A fence post stands on an 8 mm base plate, and the plate's inner end is too weak alone. Stiffen that corner with one welded piece.

Datum: the corner where the post's face meets the plate's top. The plate runs 70 mm out from there and is 60 mm wide. Two M10 anchors stand 50 mm out, 17 mm either side of the middle, with 21 mm washers. When somebody pushes the post outward from the fenced side, each anchor pulls down with 2.1 kN.

A shuttle car passes 270 mm above the plate. The assembly is powder coated, and people's shins and cables come near it. One per post, 360 a year.

Without help the plate would see 4200 x 50 / (60 x 8² / 6) = 328 MPa beside the post. An upright web takes that moment over its height instead.

I make it 85 mm high and 66 mm long, so it passes the anchors and ends 4 mm short of the plate's edge, with room for the weld. Its cut corner leaves 77 mm of that height at the post. At 3 mm thick the web alone sees 210,000 / (3 x 77² / 6) = 71 MPa there, so S235 is enough. On the middle line it leaves 5 mm to each anchor washer.

The shape is a triangle with blunt ends: 14 mm high at the toe and 8 mm wide at the top. Sharp tips would burn away in welding and catch on shins.

The corner at the datum is cut off, 8 mm along each edge. A square one would foul the weld that joins the post to the plate, and the web would stand off both faces by part of the bead.

It is a flat laser-cut piece, tumbled, welded to the post and the plate, and powder coated with them.

The model, in CadQuery:

```python
"""Gusset, drawn lying on its side: the origin is the datum corner, x runs out along the plate and y up the post.
Its thickness runs from z = 0 to 3, so the post's middle line lies at z = 1.5."""

import cadquery as cq

POST = 50
FOOT_REACH, GUSSET_H, GUSSET_T = 95, 85, 3
WELD_ROOM = 8  # cut off the datum corner along each edge, clear of the weld between post and plate

gusset = (
    cq.Workplane("XY")
    .polyline([
        (WELD_ROOM, 0),
        (FOOT_REACH - POST / 2 - 4, 0),
        (FOOT_REACH - POST / 2 - 4, 14),
        (8, GUSSET_H),
        (0, GUSSET_H),
        (0, WELD_ROOM),
    ])
    .close()
    .extrude(GUSSET_T)
)

result = gusset
```
